Background: a plain bearing carries the sliding rod at the front of an air cylinder.
- Rod: Ø20 f8, hard chromed, up to 500 mm/s, 75 mm stroke; it may also turn.
- Housing: aluminium, bore 23 H7, 10.3 mm deep from its open end to a shoulder with a Ø20.5 hole
- A piston strikes the housing's open end, so nothing may stand out of it.
- The bearing must stay put without any other fastener.
- Side load: 271 N at full stroke
- Light grease, filtered air, 5 to 60 °C
- 20,000 a year

Phosphor bronze runs well on hard chrome with little grease, and tube stock leaves little to cut. Seat and bore are turned in one chucking, so they share an axis.

A length of 10 mm fills the housing but stays 0.3 mm below the face that the piston strikes. Less the edge breaks, 271 N over 20 × 9.4 mm is 1.4 MPa, a light load for bronze.

The outside is 23.07 h7. In a 23 H7 housing that gives 0.03 to 0.07 mm of press, which holds it without a pin or glue. Pressing also closes the bore, so it is turned to 20.06 H7 and comes down to about 20 mm at the tightest fit. A bore turned to 20.00 could grip the rod. All four edges have 0.3 mm chamfers, which also lead it into the housing.

The part in build123d (millimetres):

```python
"""Bushing."""

from build123d import *

ROD_D = 20
EDGE = 0.3
BUSH_D = 23
BUSH_L = 10
BUSH_PRESS = 0.07
BUSH_BORE = ROD_D + 0.06  # closes to the rod's nominal size at the tightest as it is pressed in
ON_BASE = (Align.CENTER, Align.CENTER, Align.MIN)

with BuildPart() as bushing:
    Cylinder((BUSH_D + BUSH_PRESS) / 2, BUSH_L, align=ON_BASE)
    Hole(BUSH_BORE / 2)
    chamfer(bushing.edges().filter_by(GeomType.CIRCLE), EDGE)

result = bushing.part
```
